- Ties the tops of a wide breaker cassette's two side walls near the front, and carries control and insulating parts.
- Datum: middle of the left breaker case u = 0, front of the switchboard's frame y = 0 (the doors' faces are at y -20), cassette's underside h = 0.
- Walls: 4 mm steel, outer faces at u -164 and 480, tops at h 430. From y 200 to 320 they are cut down to let arc gas out; keep that open.
- The breaker's cover slides beneath, with its top at h 428 over the left case, from u -131 to 131, and at h 404 over the right one. Behind the cover, the screw heads of both cases' arc chutes pass at h 415.
- A control plug hangs below, with M6 threads at u -40 and 40, y 190. Its 26 x 8 mm cable neck rises at u 0, y 188.
- Two arc shields lie on top. M6 screws hold the left one through to the plug. The right one's screws, at u 276 and 356, y 190, have no plug to go into.
- An insulating barrier on top needs M6 threads at u 310 and 450, y 125.
- Indoors, 500 a year.

The cassette's walls stand 636 mm apart and need a tie at the top, but over the left case the breaker's cover passes only 2 mm below it. A flange folded down would hit the cover, and the arc shields lie on top, so the tie is a flat plate: 3 mm S235, laser-cut, 644 x 140 mm, welded to both walls.

It runs from y 60 to 200. The 140 mm along each wall holds the two tops square to each other, and the rear edge stops where the walls' gas opening begins.

Over the left case it has two 7 mm clearance holes, since those screws thread into the control plug, and a 28 x 10 mm opening that gives the cable neck 1 mm all round. Over the right case there is no plug, so the same two places are tapped M6 in the plate. Two more M6 threads hold the barrier. At 1 mm pitch the plate gives each three turns. The screws' ends stand out up to 6 mm below. The highest things that pass there, the screw heads of the right case's arc chutes, are 15 mm down.

CAD program (FreeCAD, mm):

```python
"""Cross frame double. x is the brief's u, and y is its y; z = 0 is the plate's underside, at h 430."""

import FreeCAD as App
import Part
from FreeCAD import Vector

FRAME = 3
M6 = 6
CLEAR = 7
CASE_PITCH = 316
CASSETTE = 160
CASSETTE_WALL = 4
CROSS_FRAME = (60, 200)
BLADE_SCREWS = [(-40, 190), (40, 190)]
BLADE_NECK = (0, 188)
RED_SCREWS = [(310, 125), (450, 125)]


def extra(cases):
    """A piece for two cases is longer by one case pitch."""
    return (cases - 1) * CASE_PITCH


def rect(a0, a1, b0, b1, radius):
    """A plate of the frame's thickness with rounded corners."""
    box = Part.makeBox(a1 - a0, b1 - b0, FRAME, Vector(a0, b0, 0))
    corners = [e for e in box.Edges if e.BoundBox.ZLength > FRAME / 2]
    return box.makeFillet(radius, corners)


def discs(diameter, centres):
    return [Part.makeCylinder(diameter / 2, FRAME, Vector(x, y, 0)) for x, y in centres]


cases = 2

part = rect(-CASSETTE - CASSETTE_WALL, CASSETTE + CASSETTE_WALL + extra(cases), *CROSS_FRAME, 3)

x, y = BLADE_NECK
pockets = discs(CLEAR, BLADE_SCREWS) + [rect(x - 14, x + 14, y - 5, y + 5, 3)]
if cases > 1:
    pockets += discs(M6, [(u + CASE_PITCH, y) for u, y in BLADE_SCREWS] + RED_SCREWS)

result = part.cut(pockets)
Part.show(result)
```
